- Joins a robot's forearm to its elbow reducer and houses four motors.
- Datum: the elbow axis (y, left positive) crossing the forearm axis (x, forward).
- Reducer: seat at y −168 facing right, Ø200 spigot 8 long, twelve M8 on Ø226. Peak 2,450 N m.
- Elbow motor: 100 square, 230 long, axis 85.5 behind; flange at y −76, Ø95 spigot, four M6 on Ø115. It comes in from the left.
- Between them, in grease: Ø141 gear to y −142, Ø75 shaft seal at −135, Ø68 pinion bearing at −126.
- Cables: through the reducer on the elbow axis, in a Ø65 tube that ends at y −124; the housing turns round it on the seal. Their clamp's bracket stands at y −120 on two M6, at x 42, z ±15.
- Forearm plate: at x 264, 278 wide × 260 high, centred at y 23. Its three drives, 80 square, stand 53 off the axis each way and reach 234 back.
- Stop block: 130 × 40 foot at y −156, 165 ahead of the axis, on a Ø20 dowel. Blow 47 kN.
- Beyond 135 radius, stay left of y −160.
- Light; sealed to IP65. 200 a year.

This is a closed box with seats on three sides, wanted light and 200 times a year. Sand-cast A356 in T6 gives that from one pattern and a core glued up from two pieces, since the gear chamber's roof parts the chamber from the main room. Walls are 10 mm, and the core leans 1° with the outside so that roof, floor and back stay even.

The front opening is 196 mm square. The drives span 186 mm, so they pass with 5 mm to spare at each side. A 368 × 196 mm window on the left lets the elbow motor in. Behind the plate, roof and floor slope up from about 132 to 185 mm off the axis, and each slope has a hatch over the wrist drives.

At peak torque each M8 at the reducer holds 2,450 / 0.113 / 12 = 1.8 kN by friction. The stop's dowel sits 22 mm deep in a cast boss, where the blow presses 47,000 / (20 × 22) = 107 MPa on average. Seats and cover faces are milled, with gasket rebates round the three covered openings.

The model, in FreeCAD:

```python
"""Elbow housing."""

import math
import FreeCAD as App
import Part
from FreeCAD import Vector

DRAFT, STOCK = 1, 3  # on sand castings
MILLED_PLAY = 0.12  # on the diameter of a reducer's seat, which is too large for the boring head
REBATE = 1.6
REBATE_WIDTH = 5.5
PITCH = {5: 0.8, 6: 1, 8: 1.25, 10: 1.5}


def sind(angle):
    return math.sin(math.radians(angle))


def cosd(angle):
    return math.cos(math.radians(angle))


def tand(angle):
    return math.tan(math.radians(angle))


def polar(radius, angle):
    return radius * cosd(angle), radius * sind(angle)


def circle_of(radius, count, first=0):
    return [polar(radius, first + 360 * k / count) for k in range(count)]


def both_sides(spots):
    """The spots and their mirror images across the second axis."""
    return [*spots, *[(-u, v) for u, v in spots if abs(u) > 1e-6]]


def pos(x, y, z=0):
    return App.Placement(Vector(x, y, z), App.Rotation())


def turn(axis, angle):
    return App.Placement(Vector(0, 0, 0), App.Rotation(Vector(*axis), angle))


def face_at(origin, normal, across):
    z, x = Vector(*normal), Vector(*across)
    return App.Placement(Vector(*origin), App.Rotation(x, z.cross(x), z, "ZXY"))


def top(z):
    return pos(0, 0, z)


def under(z):
    """A face at height z that looks down. A pattern that is symmetric about x is the same on it."""
    return pos(0, 0, z) * turn((1, 0, 0), 180)


def right(y):
    """A face at y that looks to the robot's right; its spots are (x, z)."""
    return face_at((0, y, 0), (0, -1, 0), (1, 0, 0))


def left(y):
    """A face at y that looks to the robot's left; its spots are (-x, z)."""
    return face_at((0, y, 0), (0, 1, 0), (-1, 0, 0))


def front(x):
    """A face at x that looks forward; its spots are (y, z)."""
    return face_at((x, 0, 0), (1, 0, 0), (0, 1, 0))


def turned(profile):
    """The solid that a profile of (r, z) gives about z."""
    points = [Vector(r, 0, z) for r, z in profile]
    face = Part.Face(Part.makePolygon([*points, points[0]]))
    return face.revolve(Vector(0, 0, 0), Vector(0, 0, 1), 360)


def tap_drill(size):
    return round(size - PITCH[size] + 0.001, 1)


def tapped(at, spots, size, thread):
    """Drilled three pitches deeper than the thread."""
    r, depth = tap_drill(size) / 2, thread + 3 * PITCH[size]
    cutter = turned([(0, -depth), (r, -depth), (r, -thread), (size / 2, -thread), (size / 2, 0.3), (0, 0.3)])
    return [cutter.transformed((at * pos(u, v)).toMatrix()) for u, v in spots]


def reamed(at, spots, d, depth):
    return [rod(d / 2, at * pos(u, v, -depth), depth + 0.3) for u, v in spots]


def bore(at, d, depth, above=10, lead=0):
    """A round seat in the face at, with a lead-in."""
    mouth = [(d / 2, -lead), (d / 2 + lead, 0), (d / 2 + lead, above)] if lead else [(d / 2, above)]
    return turned([(0, -depth), (d / 2, -depth), *mouth, (0, above)]).transformed(at.toMatrix())


def face_off(at, size=(3000, 3000), height=20):
    """The stock that stands above the face at."""
    length, width = size
    return Part.makeBox(length, width, height, Vector(-length / 2, -width / 2, 0)).transformed(at.toMatrix())


def rod(radius, at, height):
    """A cylinder that rises from the face at, or sinks below it."""
    return Part.makeCylinder(radius, abs(height), Vector(0, 0, min(height, 0))).transformed(at.toMatrix())


def prism(outline, at, height):
    """Extrudes an outline from the face at."""
    return Part.Face(outline).extrude(Vector(0, 0, height)).transformed(at.toMatrix())


def drafted(outline, at, height, taper):
    """A prism with draft. outline(by) is the outline that lies so far outside the one on the face at."""
    end = outline(-abs(height) * tand(taper)).translated(Vector(0, 0, height))
    return Part.makeLoft([outline(0), end], True, True).transformed(at.toMatrix())


def wire(runs):
    """Joins lines, given by two points, and arcs, given by three."""
    edges = []
    for run in runs:
        points = [Vector(*point) for point in run]
        curve = Part.Arc(*points) if len(points) == 3 else Part.LineSegment(*points)
        edges.append(curve.toShape())
    return Part.Wire(edges)


def rounded(points):
    """A polygon with corners (u, v), or (u, v, r) with a radius r."""
    corners = []
    for before, here, after in zip([points[-1], *points], points, [*points[1:], points[0]]):
        corner = Vector(*here[:2])
        if len(here) == 2:
            corners.append([corner])
            continue
        a = (Vector(*before[:2]) - corner).normalize()
        b = (Vector(*after[:2]) - corner).normalize()
        half, r = a.getAngle(b) / 2, here[2]
        run = r / math.tan(half)
        middle = corner + (a + b).normalize() * (r / math.sin(half) - r)
        corners.append([corner + a * run, middle, corner + b * run])
    runs = []
    for here, after in zip(corners, [*corners[1:], corners[0]]):
        if len(here) == 3:
            runs.append(here)
        runs.append([here[-1], after[0]])
    return wire(runs)


def oblong(length, width, radius):
    u, v = length / 2, width / 2
    if v - radius > 1e-6:
        return rounded([(-u, -v, radius), (u, -v, radius), (u, v, radius), (-u, v, radius)])
    c = u - v
    return wire([[(-c, -v), (c, -v)], [(c, -v), (u, 0), (c, v)], [(c, v), (-c, v)], [(-c, v), (-u, 0), (-c, -v)]])


def grown(sizes, by):
    """An oblong that stands so far outside the one of these sizes."""
    length, width, radius = sizes
    return oblong(length + 2 * by, width + 2 * by, radius + by)


def blend(shape, radius, lies):
    """Rounds the edges of the shape whose middle point lies there."""
    edges = [e for e in shape.Edges if lies(e.valueAt((e.FirstParameter + e.LastParameter) / 2))]
    return shape.makeFillet(radius, edges)


def near(a, b, within=0.01):
    return abs(a - b) < within


def rebate(at, window):
    """A gasket's rebate in the face at. window(by) is the outline that lies so far outside the opening."""
    return prism(window(REBATE_WIDTH), at * top(-REBATE), REBATE + 0.3)


class ELBOW_PINION_BEARING:
    """Deep groove ball bearing 6008-2RS, 40 x 68 x 15."""
    outer, width = 34, 15


class SERVO_2KW:
    frame, spigot, circle, screw = 100, 95, 115, 6


SERVO_SPIGOT = 5


class SMALL:
    motor, bearing = SERVO_2KW, ELBOW_PINION_BEARING
    module, wheel, pinion = 1.5, 92, 22
    tube, tube_bore, tube_z = 33, 28.575, (-90, 44)
    chamber, chamber_z, roof_z = 75, 33, 48
    lobe, motor_z, port = 23, 92, 58


SLEEVE_Z = 42
BEARING_FLOAT = 1


class J3_SEAL:
    outer, z = 37.5, (SMALL.chamber_z, SMALL.chamber_z + 8)


class SMALL_CASE:
    spigot, spigot_z, bolts = 100, 8, 113


J3_Y = -168
J3_FRAME = left(J3_Y)  # in the elbow housing


def centres(drive):
    return drive.module * (drive.wheel + drive.pinion) / 2


def motor_face(drive):
    return pos(centres(drive), 0, drive.motor_z)


def motor_spots(motor):
    return circle_of(motor.circle / 2, 4, 45)


def motor_taps(drive, frame):
    return tapped(frame * motor_face(drive), motor_spots(drive.motor), drive.motor.screw, 2.5 * drive.motor.screw)


def grease_ports(drive, frame, angles):
    """Vents of a gear chamber, plugged from inside the link; the upper one is opened for a change of grease."""
    return tapped(frame * top(drive.roof_z), [polar(drive.port, a) for a in angles], 10, 20)


def pinion_seat(drive):
    """The mouth of the seat of a pinion's bearing, and its depth."""
    return pos(centres(drive), 0, SLEEVE_Z + drive.bearing.width + BEARING_FLOAT), drive.bearing.width + 2 * BEARING_FLOAT


def drive_walls(drive, frame, seat, seat_z):
    """The metal in a room that carries a drive: the reducer's seat, the gear chamber's roof and the motor's boss."""
    return [
        rod(seat, frame * top(-20), 20 + seat_z),
        rod(drive.chamber + 12, frame, drive.roof_z),
        prism(oblong(drive.motor.frame + 2, drive.motor.frame + 2, 18), frame * pos(centres(drive), 0), drive.motor_z + STOCK),
    ]


def drive_rooms(drive, frame):
    """The cored gear chamber, the way of the cable tube and the pocket for the pinion."""
    mouth, depth = pinion_seat(drive)
    return [
        rod(drive.chamber, frame * top(-STOCK - 1), drive.chamber_z + STOCK + 1),
        rod(drive.tube_bore, frame, drive.roof_z + 5),
        rod(drive.lobe, frame * pos(centres(drive), 0, -STOCK - 1), drive.motor_z),
        rod(drive.bearing.outer - STOCK, frame * mouth, STOCK - depth),
        rod(drive.motor.spigot / 2 - STOCK, frame * mouth, drive.motor_z + 9 - mouth.Base.z),
    ]


def tube_seats(drive):
    """Diameter and depth of the bores in a gear chamber's roof."""
    depth = drive.tube_z[1] - drive.chamber_z
    return [(2 * drive.tube + 1, depth + 1), (2 * J3_SEAL.outer, J3_SEAL.z[1] - drive.chamber_z)]


def drive_seats(drive, frame):
    """The machined seats of the cable tube or its seal, the motor and its pinion's bearing."""
    seats = [bore(frame * under(drive.chamber_z), d, depth, 1, 1) for d, depth in tube_seats(drive)]
    seats.append(face_off(frame * motor_face(drive), (drive.motor.frame + 4,) * 2, STOCK + 1))
    seats.append(bore(frame * motor_face(drive), drive.motor.spigot, SERVO_SPIGOT + 2, 1, 0.5))
    mouth, depth = pinion_seat(drive)
    seats.append(bore(frame * mouth, 2 * drive.bearing.outer, depth, 1, 1))
    return seats


EYE_SCREWS = both_sides([(15, 42)])
PAD_BLEND = 5
STOP_BASE = (130, 40, 12)
STOP_SPOTS = [(-47, 0), (47, 0)]
STOP_PIN = 20
STOP_PIN_SEAT = 22
STOP_BOSS = 28
J3_STOP_RADIUS = 165
ELBOW_BACK, ELBOW_FRONT, ELBOW_HIGH, ELBOW_LOW, ELBOW_KNEE, ELBOW_WALL = 265, 264, 184, 132, 150, 10
ELBOW_RIGHT, ELBOW_LEFT, ELBOW_ROOF = -150, 215, (-125, 100)
ELBOW_HUB, ELBOW_WINDOW, ELBOW_NOSE = 128, (196, 196, 10), (-132, 165)  # the nose: where the front face ends at each side
ELBOW_SLOPE = math.degrees(math.atan2(ELBOW_HIGH - ELBOW_LOW, ELBOW_FRONT - ELBOW_KNEE))
NOSE_EDGE, ROOF_EDGE, SLOPE_EDGE = 25, 15, 8
ELBOW_HATCH_WINDOW = (64, 180, 12)
ELBOW_HATCH_SPOTS = [(u, v) for u in (-42, 42) for v in (-100, 0, 100)]
ELBOW_HATCH_FACES = [pos((ELBOW_KNEE + ELBOW_FRONT) / 2, -8, s * (ELBOW_HIGH + ELBOW_LOW) / 2) * turn((0, 1, 0), 90 - s * (90 - ELBOW_SLOPE)) * top(-1) for s in (1, -1)]
SIDE_WINDOW = (368, 196, 20)
SIDE_SPOTS = [(u, v) for u in (-176, -88, 0, 88, 176) for v in (-109, 109)] + [(u, v) for u in (-195, 195) for v in (-45, 45)]
SIDE_FACE = left(ELBOW_LEFT) * pos(2, 0)
ELBOW_PADS, ELBOW_PAD = (-25, 110), (170, 32, 4)
ELBOW_CROWN = 2  # what the draft adds to roof, floor and back at the parting
J3_STOP_Y = -156
J3_STOP = right(J3_STOP_Y) * pos(J3_STOP_RADIUS, 0) * turn((0, 0, 1), 90)
MOTOR_PLATE_SPOTS = [(y, z) for y in (-104, 0, 104, 148) for z in (-119, 119)] + [(148, -40), (148, 40)]
DOWEL, ROOT_DOWEL_SPOTS = 8, [(25, 118), (-25, -118)]  # two dowels pass the motor plate into the elbow and the forearm
DOWEL_DEPTH = 11
DOWEL_SLOT, SLOT_DEEPER = (DOWEL + 1, DOWEL, DOWEL / 2), 2.5  # at both ends of the forearm the castings take the second dowel in a short slot, which points at the first
ELBOW_CASE_TAPS = tapped(J3_FRAME * under(0), circle_of(SMALL_CASE.bolts, 12, 15), 8, 18)
ELBOW_MOTOR_TAPS = motor_taps(SMALL, J3_FRAME)
ELBOW_PORTS = grease_ports(SMALL, J3_FRAME, (135, 225))
ELBOW_EYE_TAPS = tapped(J3_FRAME * top(SMALL.roof_z) * turn((0, 0, 1), 90), EYE_SCREWS, 6, 8)
ELBOW_WALL_PORTS = tapped(right(ELBOW_RIGHT), [(-180, z) for z in (-75, 75)], 10, 14)  # for the leak test's gauge and air, plugged
ELBOW_FRONT_TAPS = tapped(front(ELBOW_FRONT), MOTOR_PLATE_SPOTS, 8, 16)
NOSE_DOWELS = reamed(front(ELBOW_FRONT), ROOT_DOWEL_SPOTS[:1], DOWEL, DOWEL_DEPTH)
ELBOW_HATCH_TAPS = [tap for at in ELBOW_HATCH_FACES for tap in tapped(at, ELBOW_HATCH_SPOTS, 5, 9)]
SIDE_TAPS = tapped(SIDE_FACE, SIDE_SPOTS, 5, 10)
J3_STOP_TAPS = tapped(J3_STOP, STOP_SPOTS, 8, 20)


def slot_place(at, spots):
    """The second hole of a pair about the origin; x runs along the line between them."""
    u, v = spots[1]
    return at * pos(u, v) * turn((0, 0, 1), math.degrees(math.atan2(v, u)))


def dowel_slot(at, spots, depth):
    """The slot for the second dowel."""
    return prism(oblong(*DOWEL_SLOT), slot_place(at, spots), -depth - SLOT_DEEPER)


def hatch_window(by):
    return grown(ELBOW_HATCH_WINDOW, by)


def side_window(by):
    return grown(SIDE_WINDOW, by)


def elbow_profile(inset, nose, slope_inset):
    """The housing seen along J3; nose is its front face."""
    high, r, corner = ELBOW_HIGH - inset, ELBOW_BACK - inset, 40 - inset

    def slope_z(x):
        return ELBOW_HIGH - (x - ELBOW_KNEE) * tand(ELBOW_SLOPE) - slope_inset / cosd(ELBOW_SLOPE)

    knee, tip = ELBOW_KNEE + (slope_z(ELBOW_KNEE) - high) / tand(ELBOW_SLOPE), slope_z(nose)
    # centre of the round corner between roof and back, and where it meets the back
    u, v = -math.sqrt((r - corner) ** 2 - (high - corner) ** 2), high - corner
    angle = math.degrees(math.atan2(v, u))
    x, z = polar(r, angle)
    du, dv = polar(corner, (90 + angle) / 2)
    return wire([
        [(u, high), (knee, high)],
        [(knee, high), (nose, tip)],
        [(nose, tip), (nose, -tip)],
        [(nose, -tip), (knee, -high)],
        [(knee, -high), (u, -high)],
        [(u, -high), (u + du, -v - dv), (x, -z)],
        [(x, -z), (-r, 0), (x, z)],
        [(x, z), (u + du, v + dv), (u, high)],
    ])


def elbow_section(inset, left_y):
    """The housing seen from the front: its long edges are bevelled."""
    y, z, r = ELBOW_RIGHT + inset, ELBOW_LOW - 4 - inset / 4, 25 - inset
    rows = [(ELBOW_ROOF[0] + 5 + inset, ELBOW_HIGH + 10 - inset / 4),
            (ELBOW_ROOF[1] - 22 - inset, ELBOW_HIGH + 10 - inset / 2), (left_y, ELBOW_LOW - 4 - inset * 0.6)]
    return rounded([(y, z, r), *rows, *[(v, -w) for v, w in rows[::-1]], (y, -z, r)])


def elbow_plan(inset):
    """The housing seen from above: its nose is bevelled at both sides."""
    (y0, y1), x, run = ELBOW_NOSE, ELBOW_FRONT - inset * math.sqrt(2), 100
    return rounded([(-300, y0 - run), (x - run, y0 - run), (x + 20, y0 + 20), (x + 20, y1 - 20), (x - run, y1 + run), (-300, y1 + run)])


def roof_pads(x, skin, pad, sunk, inset=0):
    """A pad on the roof and on the floor of a link, rooted so far under its skin; or, inset by the wall, their hollows in its room."""
    reach, half = (size / 2 - 0.6 * inset for size in pad[:2])
    foot, crest = skin - sunk - inset, skin + pad[2] - inset
    lean = 4 / (crest - foot)

    def outline(z, by):
        low, high = foot - by, crest + by
        side = half + by * math.hypot(1, lean)
        wide, narrow = side + lean * (crest - low), side + lean * (crest - high)
        return rounded([(x - wide, z * low), (x + wide, z * low), (x + narrow, z * high), (x - narrow, z * high)])

    return [drafted(lambda by: outline(z, by), right(0), way * reach, DRAFT) for z, way in ((1, 1), (1, -1), (-1, 1), (-1, -1))]


def elbow_pads(inset):
    return [pad for x in ELBOW_PADS for pad in roof_pads(x, ELBOW_HIGH + ELBOW_CROWN, ELBOW_PAD, 7, inset)]


def elbow_halves(inset, nose, slope_inset):
    """The profile drafted to both sides of the parting."""
    def outline(by):
        return elbow_profile(inset - by, nose + by, slope_inset - by)

    one, other = [drafted(outline, right(0), reach, DRAFT) for reach in (-ELBOW_RIGHT + 5, -ELBOW_LEFT - 10)]
    return one.fuse(other)


def elbow_outside():
    body = elbow_halves(-ELBOW_CROWN, ELBOW_FRONT + 5.5, -3.5)
    body = body.common(prism(elbow_section(0, ELBOW_LEFT + 2), front(-300), 600))
    body = body.common(prism(elbow_plan(0), top(-200), 400))
    body = blend(body, NOSE_EDGE, lambda p: near(p.y, ELBOW_RIGHT) and p.x > ELBOW_KNEE)
    body = blend(body, ROOF_EDGE, lambda p: near(abs(p.z), ELBOW_HIGH, 2) and abs(p.x) < 50 and abs(p.y) > 50)
    body = blend(body, SLOPE_EDGE, lambda p: near(abs(p.z), (ELBOW_HIGH + ELBOW_LOW) / 2, 8) and p.x > ELBOW_KNEE and abs(p.y) > 50)
    height = 3 + ELBOW_RIGHT - J3_Y + STOCK
    hub = Part.makeCone(ELBOW_HUB + 1, ELBOW_HUB + 1 - height * tand(3), height)
    body = body.fuse(hub.transformed(right(ELBOW_RIGHT + 3).toMatrix()))
    stop = (STOP_BASE[0] + 50, STOP_BASE[1] + 16, 28)
    body = body.fuse(drafted(lambda by: grown(stop, by), J3_STOP * top(J3_STOP_Y - ELBOW_RIGHT - 1), ELBOW_RIGHT - J3_STOP_Y + 3, 15))
    body = blend(body, PAD_BLEND, lambda p: near(p.y, ELBOW_RIGHT) and near(p.x, J3_STOP_RADIUS, 29) and abs(p.z) < 100)
    return body.multiFuse(elbow_pads(0))


def elbow_room():
    room = elbow_halves(ELBOW_WALL - ELBOW_CROWN, ELBOW_FRONT, 0)  # the core leans with the outside, so that roof, floor and back are even
    room = room.common(prism(elbow_profile(0, ELBOW_FRONT - 24, 15), right(ELBOW_LEFT + 10), 400))
    room = room.common(prism(elbow_section(ELBOW_WALL, ELBOW_LEFT - 15), front(-300), 600))
    room = room.common(prism(elbow_plan(ELBOW_WALL + 4), top(-200), 400))
    room = room.multiFuse(elbow_pads(ELBOW_WALL))  # cored out from within
    for wall in drive_walls(SMALL, J3_FRAME, ELBOW_HUB, 26):
        room = room.cut(wall)
    stop = (*STOP_BASE[:2], STOP_BASE[1] / 2)
    room = room.cut(drafted(lambda by: grown(stop, by), J3_STOP * top(-STOP_BOSS), STOP_BOSS - ELBOW_WALL, -20))
    openings = drive_rooms(SMALL, J3_FRAME)
    openings.append(rod(SMALL_CASE.spigot - STOCK, J3_FRAME * top(SMALL_CASE.spigot_z - 1), -SMALL_CASE.spigot_z - STOCK))
    openings.append(prism(oblong(*SIDE_WINDOW), SIDE_FACE * top(2), -25))
    openings.append(prism(oblong(*ELBOW_WINDOW), front(ELBOW_FRONT + 6), -35))
    for at in ELBOW_HATCH_FACES:
        openings.append(prism(oblong(*ELBOW_HATCH_WINDOW), at * top(5), -22))
    return room.multiFuse(openings).removeSplitter()


part = elbow_outside().cut(elbow_room())
cutters = [face_off(at) for at in (front(ELBOW_FRONT), SIDE_FACE, right(J3_Y))]
for at in ELBOW_HATCH_FACES:
    cutters.append(face_off(at, (150, 500), 12))
    cutters.append(rebate(at, hatch_window))
cutters.append(rebate(SIDE_FACE, side_window))
cutters.append(face_off(J3_STOP, (STOP_BASE[0] + 60, STOP_BASE[1] + 22), 5))
cutters.append(bore(J3_STOP, STOP_PIN, STOP_PIN_SEAT, 1))
cutters.append(bore(J3_FRAME * under(0), 2 * SMALL_CASE.spigot + MILLED_PLAY, SMALL_CASE.spigot_z + 1, 1, 1))
cutters += drive_seats(SMALL, J3_FRAME)
for cutter in cutters:
    part = part.cut(cutter)
part = part.cut([*ELBOW_CASE_TAPS, *ELBOW_MOTOR_TAPS, *ELBOW_PORTS, *ELBOW_WALL_PORTS, *ELBOW_EYE_TAPS, *ELBOW_FRONT_TAPS, *NOSE_DOWELS, *ELBOW_HATCH_TAPS, *SIDE_TAPS, *J3_STOP_TAPS])
part = part.cut(dowel_slot(front(ELBOW_FRONT), ROOT_DOWEL_SPOTS, DOWEL_DEPTH))

result = part.removeSplitter()
Part.show(result)
```
